This roof closes a palm-sized quadcopter over its electronics and geared rotors; 30,000 a year. From the craft's centre and the flat joint with the lower shell (nose −x, mm), the body is 74 x 33 and 8 wide arms reach rotor axes at radius 57.5 on the 45° lines, where 5 mm hubs turn through the roof, pinions 5.4 inboard rise 4.8 and carrier decks need holding down at 0.5; 1.2 mm screws come from below at radii 27.2 and 44.5, at (−31, ±10.1), their points 2.4 up, and in pairs 6.3 from each rotor axis, ±60° from outboard, their points 3.7 up, the first and third sets through sockets 2.95 across and 1 deep. It also meets a micro USB mouth at y 15, 5.4 up (plug grip 10.6 x 8.5, stopping 1.25 outside), a 2.5 N switch plunger at y −13.95, 4.8 up, travel 0.2, barometer foam at (7.2, −6.8), 7.15 up, a nose insert that sits inside the roof's front edge at x −36.5, its rim reaching back to −35.4 and its camera pocket, 10.5 wide and 0.45 up, to −31.6, and a tail cap from x 22. With the cap a battery cartridge slides into its bay, 21.4 wide and its top 3 up; it needs keeping down behind the circuit board, which ends at x 18.6.

Many small features in one light cover call for a moulding, in ABS with 1.0 mm walls.

Every screw gets a 2.8 mm post with a 0.95 mm pilot. The posts at the arm roots and nose reach 1 mm below the joint into their sockets and so locate the shells. The pod posts reach 0.04 mm below the tops of the carrier decks, so they clamp them.

Each hub turns in a collar of 5.8 mm bore, 0.4 mm clear all round, and a bump in the dome covers the pinion.

The power button needs no extra piece: a U-shaped slot frees a tab 4 mm wide, thinned to 0.6 mm so that it springs. A nub behind it starts 0.15 mm from the plunger.

The flank is flattened below the USB opening so that the plug goes fully home. Crossed ribs press the foam. USB opening and tab slot face sideways, so each takes a slide in the mould.

CAD program (CadQuery, mm):

```python
"""Upper shell."""

import math
import cadquery as cq

SEAM = 21.5  # height of the joint between the shells
WALL, RIB = 1.0, 1.1
DRAFT = 0.75
GAP = 0.1  # between mouldings that only lie against each other
PLAY = 0.15  # where one must slide past another, or drop in behind it
ARM_R = 57.5  # centre to rotor axis
ARM_ANGLES = {"front left": 225, "rear left": 315, "rear right": 45, "front right": 135}
NOSE_X = -36.5
FUSELAGE = [
    (-39, 9.0, 23.6, 4.0),
    (-31, 12.5, 27.9, 3.4),
    (-24, 14.5, 30.8, 2.9),
    (-16, 15.7, 32.9, 2.5),
    (-8, 16.3, 33.9, 2.3),
    (0, 16.5, 34.3, 2.3),
    (8, 16.3, 34.1, 2.3),
    (15, 15.7, 33.5, 2.5),
    (22, 14.8, 32.4, 2.7),
    (29, 13.4, 30.8, 3.0),
    (38, 10.7, 27.6, 3.4),
]
ARM = [
    (11, -11.1, 3.0, 28.3),
    (17, -7.8, 4.6, 27.4),
    (22, -5.8, 5.0, 26.7),
    (28, -4.7, 4.8, 26.1),
    (35, -4.1, 4.3, 25.7),
    (42, -4.0, 4.1, 25.5),
    (48, -4.5, 4.5, 25.8),
    (54, -6.0, 6.0, 27.0),
]
ARM_FULLNESS = 2.4
ROOT_BLEND, POD_BLEND = 4.5, 7
POD_R, POD_TOP, POD_FULLNESS = 8.2, 29.1, 2.3
COLLAR_D, COLLAR_BORE, COLLAR_TOP, COLLAR_BLEND = 7.6, 5.8, 30.0, 0.9
BUMP_R, BUMP_TOP = 3.3, 27.9  # over the pinion
TAIL_SEAM = 28.4  # where the battery cap begins
TONGUE = [(0, 22.0), (3.4, 22.6), (6, 24.9), (9.6, TAIL_SEAM)]  # y, x along the edge of the cap's tongues
MODULE = 0.3
PINION_TEETH = 9
GEAR_TEETH = 27
CENTRES = MODULE * (PINION_TEETH + GEAR_TEETH) / 2
MOTOR_R = ARM_R - CENTRES
CARRIER_TOP = 22.0
DECK_NIP = 0.04
PILOT_D = 0.95
POST_D = 2.8
SCREW_L = 5
POD_SCREW_L = 6
SCREW_SEAT, POD_SEAT = 18.9, 19.2
POD_SCREW_R, POD_SCREW_ANGLE = 6.3, 60
ARM_SCREW_R, ROOT_SCREW_R, NOSE_SCREW = 44.5, 27.2, (-31.0, 10.1)
SPIGOT_H = 1.0  # the posts of arm roots and nose enter their bosses and locate the shells
CASE_W = 21.4
CASE_TOP = 24.5
RAIL_Y = 8.8
MOUTH_X, MOUTH_RAMP = 24.5, (2.8, 1.0)
BOARD_T = 0.8
FLIGHT_Z = 24.8
FLIGHT_X = (-28.6, 18.6)
FLIGHT_TOP = FLIGHT_Z + BOARD_T
BAROMETER_H = 0.95
FOAM = (4.5, 4.5, 3)
FOAM_SQUEEZE = 0.3
FOAM_Z = FLIGHT_TOP + BAROMETER_H - FOAM_SQUEEZE * FOAM[2]  # foot of the foam at its free thickness, before the barometer squeezes it
BAROMETER_AT = (7.2, -6.8)
USB_Z, USB_Y, USB_OPENING, USB_SOCKET = 26.9, 15.0, (8.8, 3.4), (7.5, 5, 2.5)
USB_GRIP, USB_STANDOFF = (10.6, 8.5), 1.25  # micro USB B plug: its largest grip, and how far that stays off the socket's mouth
TAB_W, TAB_SLOT, TAB_Z, TAB_TOP, TAB_NIB = 4.0, 1.2, 26.0, 30.6, (0.8, 0.7)
TAB_T = 0.6
SWITCH_Y = -11.8
SWITCH_REACH = 2.15
NUB_Y = SWITCH_Y - SWITCH_REACH - PLAY
BEZEL_BACK = -35.4


def polar(r, angle):
    return r * math.cos(math.radians(angle)), r * math.sin(math.radians(angle))


def turn(angle):
    return cq.Location((0, 0, 0), (0, 0, 1), angle)


def shift(x, y=0):
    return cq.Location((x, y, 0))


ARMS = [turn(angle) for angle in ARM_ANGLES.values()]
PODS = [arm * shift(ARM_R) for arm in ARMS]
MOTORS = [arm * shift(MOTOR_R) for arm in ARMS]
POD_SCREWS = [pod * turn(side * POD_SCREW_ANGLE) * shift(POD_SCREW_R) for pod in PODS for side in (1, -1)]
ARM_SCREWS = [arm * shift(ARM_SCREW_R) for arm in ARMS]
ROOT_SCREWS = [arm * shift(ROOT_SCREW_R) for arm in ARMS]
NOSE_SCREWS = [shift(NOSE_SCREW[0], side * NOSE_SCREW[1]) for side in (1, -1)]
DEEP_SCREWS = ROOT_SCREWS + NOSE_SCREWS
SHELL_SCREWS = DEEP_SCREWS + ARM_SCREWS


def peg(d, root, tip, draft=DRAFT):
    """A boss or core pin along z, d across at its tip and thicker toward its root."""
    length, foot, way = abs(tip - root), cq.Vector(0, 0, root), cq.Vector(0, 0, tip - root)
    if not draft:
        return cq.Workplane(obj=cq.Solid.makeCylinder(d / 2, length, foot, way))
    return cq.Workplane(obj=cq.Solid.makeCone(d / 2 + length * math.tan(math.radians(draft)), d / 2, length, foot, way))


def rib(x0, x1, y0, y1, root, tip):
    """A rib or blade of steel along z, of these sizes at its tip and thicker toward its root."""
    length = abs(tip - root)
    grow = 2 * length * math.tan(math.radians(DRAFT))
    plane = cq.Plane(((x0 + x1) / 2, (y0 + y1) / 2, root), (1, 0, 0), (0, 0, tip - root))
    return cq.Workplane(plane).rect(abs(x1 - x0) + grow, abs(y1 - y0) + grow).extrude(length, taper=DRAFT)


def wedge(points, width):
    """A prism across y, from points (x, z)."""
    return cq.Workplane("XZ").polyline(points).close().extrude(width / 2, both=True)


def pilot(mouth, tip):
    """For a screw whose point ends at tip: a lead-in, the bore, and a cone that leaves 0.5 under the point."""
    return (
        peg(PILOT_D, mouth, tip - 0.45, 0)
        .union(peg(PILOT_D, mouth, mouth + 0.2, 35))
        .union(peg(0.4, tip - 0.45, tip + 0.5, 16))
    )


def at(places, *tools):
    solids = [solid for tool in tools for solid in tool.solids().vals()]
    return cq.Workplane("XY").newObject([solid.moved(place) for place in places for solid in solids])


def both_sides(*tools):
    solids = [solid for tool in tools for solid in tool.solids().vals()]
    return cq.Workplane("XY").newObject(solids + [solid.mirror("XZ") for solid in solids])


def arch_points(half, rise, fullness, steps=16):
    """(across, up) over an arch: fullness 2 is an ellipse, 5 nearly square. Its feet lean in, for draft."""
    for k in range(steps + 1):
        c, s = polar(1, 180 * k / steps)
        size = (abs(c) ** fullness + abs(s) ** fullness) ** (-1 / fullness)
        up = s * size
        yield (half - 0.03 * rise * up) * c * size, rise * up


def arch(x, y0, y1, base, crown, fullness):
    rise = crown - base
    points = [cq.Vector(x, (y0 + y1) / 2 + y, base + z) for y, z in arch_points((y1 - y0) / 2, rise, fullness)]
    feet = [cq.Vector(0, -0.03 * rise, way * rise) * (math.pi / 16) for way in (1, -1)]
    curve = cq.Edge.makeSpline(points, tangents=feet, parameters=list(range(len(points))), scale=False)
    return cq.Wire.assembleEdges([curve, cq.Edge.makeLine(points[-1], points[0])])


def under_skin(rows, inset):
    """Rows (x, y0, y1, crown, fullness) moved in by inset, square to the skin."""
    for k, (x, y0, y1, crown, fullness) in enumerate(rows):
        a, b = rows[max(k - 1, 0)], rows[min(k + 1, len(rows) - 1)]
        d0, d1, dz = (inset * math.hypot(1, (b[i] - a[i]) / (b[0] - a[0])) for i in (1, 2, 3))
        yield x, y0 + d0, y1 - d1, crown - dz, fullness


def hull(rows, inset):
    """A loft along x, above the seam."""
    sections = [arch(x, y0, y1, SEAM - 0.3, *crown) for x, y0, y1, *crown in under_skin(rows, inset)]
    below = cq.Workplane("XY", origin=(0, 0, SEAM - 10)).box(200, 200, 10, centered=(True, True, False))
    return cq.Workplane(obj=cq.Solid.makeLoft(sections)).cut(below, clean=False)


def fuselage(inset):
    return hull([(x, -half, half, top, n) for x, half, top, n in FUSELAGE], inset)


def arm_with_pod(inset):
    """One arm along +x, blended into its gear pod."""
    rise = POD_TOP - SEAM - inset
    outline = [(ARM_R + r, SEAM + z) for r, z in arch_points(POD_R - inset, rise, POD_FULLNESS)][:9]
    return (
        cq.Workplane("XZ")
        .spline(outline, tangents=[(-0.03, 1), (-1, 0)])
        .lineTo(ARM_R, SEAM)
        .close()
        .revolve(360, (ARM_R, 0, 0), (ARM_R, 1, 0))
        .union(hull([(r, a, b, top, ARM_FULLNESS) for r, a, b, top in ARM], inset))
        .edges()
        .filter(lambda e: ARM_R - 12 < e.Center().x < ARM_R - 3 and e.BoundingBox().zlen > 2)
        .fillet(POD_BLEND + inset)
    )


def airframe(inset=0.0):
    """Fuselage, arms and pods above the seam, as one solid."""
    front = arm_with_pod(inset).rotate((0, 0, 0), (0, 0, 1), ARM_ANGLES["front right"])
    return (
        fuselage(inset)
        .union(both_sides(front, front.mirror("YZ")))
        .edges()
        .filter(lambda e: 8 < abs(e.Center().y) < 22 and abs(e.Center().x) < 27 and e.BoundingBox().zlen > 2)
        .fillet(ROOT_BLEND + inset)
    )


def tail_zone(reach=16):
    """What the shell leaves free for the battery cap; its edge leans for draft."""
    edge = [(x, -y) for y, x in TONGUE[:0:-1]] + [(x, y) for y, x in TONGUE]
    end = TAIL_SEAM + reach
    plan = (
        cq.Workplane("XY", origin=(0, 0, SEAM))
        .spline(edge)
        .lineTo(TAIL_SEAM, reach)
        .lineTo(end, reach)
        .lineTo(end, -reach)
        .lineTo(TAIL_SEAM, -reach)
        .close()
    )
    lean, rise = polar(20, 90 + DRAFT)
    return cq.Workplane(obj=cq.Solid.extrudeLinear(cq.Face.makeFromWires(plan.val()), cq.Vector(lean, 0, rise)))


def nose_zone():
    return rib(NOSE_X - 6, NOSE_X, -15, 15, SEAM + 15, SEAM)


def pinion_bump(inset):
    d = 2 * (BUMP_R - inset)
    return (
        cq.Workplane("XY", origin=(-CENTRES / 2, 0, SEAM + 2))
        .slot2D(CENTRES + d, d)
        .extrude(BUMP_TOP - inset - SEAM - 2, taper=3)
        .faces(">Z")
        .edges()
        .fillet(1.2 - inset)
    )


def collar():
    """It runs out into the dome in a blend."""
    r, foot = COLLAR_D / 2, COLLAR_D / 2 + COLLAR_BLEND
    dome = SEAM + (POD_TOP - SEAM) * (1 - (foot / POD_R) ** POD_FULLNESS) ** (1 / POD_FULLNESS) - GAP
    return (
        cq.Workplane("XZ")
        .moveTo(foot, dome)
        .lineTo(foot, dome - 1)
        .lineTo(0, dome - 1)
        .lineTo(0, COLLAR_TOP)
        .lineTo(r, COLLAR_TOP)
        .lineTo(r + 0.02, COLLAR_TOP - 0.6)
        .tangentArcPoint((foot, dome), relative=False)
        .close()
        .revolve(360, (0, 0, 0), (0, 1, 0))
        .faces(">Z")
        .edges()
        .fillet(0.3)
    )


def mouth_ramp(z):
    """What a rail at that height, above the cartridge, loses toward the mouth of the bay."""
    length, rise = MOUTH_RAMP
    return wedge([(MOUTH_X - length, z - rise), (MOUTH_X + 2 * length, z + 2 * rise), (MOUTH_X + 2 * length, z - rise)], 2 * CASE_W)


def usb_flat():
    """The flank is flattened below the opening, so that the plug's grip lets it go fully home"""
    w, low = USB_GRIP[0] / 2 + 0.2, USB_Z - USB_GRIP[1] / 2 - 0.2
    return rib(-w, w, USB_Y + USB_STANDOFF, USB_Y + 5, USB_Z + 2, low).faces("<Z").edges("|Y").fillet(0.5)


def upper_outside():
    return (
        airframe()
        .union(at(PODS, collar().union(pinion_bump(0))))
        .cut(tail_zone().add(nose_zone()).add(usb_flat()))
        .union(at(DEEP_SCREWS, peg(POST_D, SEAM, SEAM - SPIGOT_H, 0)))
    )


def upper_room():
    """The inside, less the posts and ribs that stand in it"""
    roof, deck = 35, CARRIER_TOP - DECK_NIP
    rail = rib(FLIGHT_X[1] + 0.3, MOUTH_X + MOUTH_RAMP[0], RAIL_Y, RAIL_Y + RIB, roof, CASE_TOP + PLAY).cut(mouth_ramp(CASE_TOP + PLAY))
    bezel_stop = rib(BEZEL_BACK + GAP, BEZEL_BACK + GAP + RIB, 6.5, 12, roof, SEAM + 0.5)
    nub = rib(-0.6, 0.6, NUB_Y, -16, roof, TAB_Z - TAB_NIB[1] - GAP)
    usb_backing = rib(-USB_GRIP[0] / 2 - WALL, USB_GRIP[0] / 2 + WALL, USB_Y + USB_STANDOFF - WALL + GAP / 2, USB_Y + 3, roof, SEAM)
    foam_seat = at(
        [shift(*BAROMETER_AT) * turn(angle) for angle in (0, 90)],
        rib(-FOAM[0] / 2, FOAM[0] / 2, -WALL / 2, WALL / 2, roof, FOAM_Z + FOAM[2]),
    )
    return (
        airframe(WALL)
        .union(at(PODS, pinion_bump(WALL).union(peg(COLLAR_BORE, SEAM + 1, COLLAR_TOP + 0.1))))
        .union(fuselage(TAB_T).intersect(rib(-TAB_W / 2 - 0.5, TAB_W / 2 + 0.5, -14.6, -9.5, TAB_Z - TAB_SLOT, roof)))
        .cut(at(SHELL_SCREWS, peg(POST_D, roof, SEAM)).add(at(POD_SCREWS, peg(POST_D, roof, deck))))
        .cut(at(MOTORS, both_sides(rib(-RIB, 0, 2.5, 8, roof, CARRIER_TOP))))  # hold the carriers' inboard ends down
        .cut(both_sides(rail, bezel_stop).add(nub).add(usb_backing).add(foam_seat))
        .union(rib(-USB_SOCKET[0] / 2 - GAP, USB_SOCKET[0] / 2 + GAP, USB_Y - 2, USB_Y + GAP / 2, SEAM + 0.5, USB_Z))  # the shell comes straight down over the socket
        .union(
            at(DEEP_SCREWS, pilot(SEAM - SPIGOT_H, SCREW_SEAT + SCREW_L))
            .add(at(ARM_SCREWS, pilot(SEAM, SCREW_SEAT + SCREW_L)))
            .add(at(POD_SCREWS, pilot(deck, POD_SEAT + POD_SCREW_L)))
        )
    )


def usb_opening(reach=20):
    """Round a micro USB B receptacle."""
    w, h = USB_OPENING[0] / 2, USB_OPENING[1] / 2
    return (
        cq.Workplane("XZ", origin=(0, USB_Y - 4, USB_Z))
        .polyline([(w, 0), (w, 0.7), (w - 0.8, h), (0.8 - w, h), (-w, 0.7), (-w, 0), (1.3 - w, -h), (w - 1.3, -h)])
        .close()
        .extrude(-reach)
        .edges("|Y")
        .fillet(0.4)
    )


def tab_slot(reach=20):
    """The U that frees the power tab."""
    height = TAB_TOP - TAB_Z + TAB_SLOT
    tab = cq.Workplane("XZ", origin=(0, -10, TAB_Z + 5)).rect(TAB_W, 10).extrude(reach).edges("|Y").fillet(0.3)
    nib = cq.Workplane("XZ", origin=(0, -10, TAB_Z)).rect(TAB_NIB[0], 2 * TAB_NIB[1]).extrude(reach).edges("|Y").fillet(0.3)
    return (
        cq.Workplane("XZ", origin=(0, -10, TAB_TOP - height / 2))
        .rect(TAB_W + 2 * TAB_SLOT, height)
        .extrude(reach)
        .faces("<Z")
        .edges("|Y")
        .fillet(1.2)
        .cut(tab)
        .cut(nib)
        .edges("|Y and >Z")
        .fillet(0.5)
    )


result = upper_outside().cut(upper_room()).cut(usb_opening().add(tab_slot()))
```
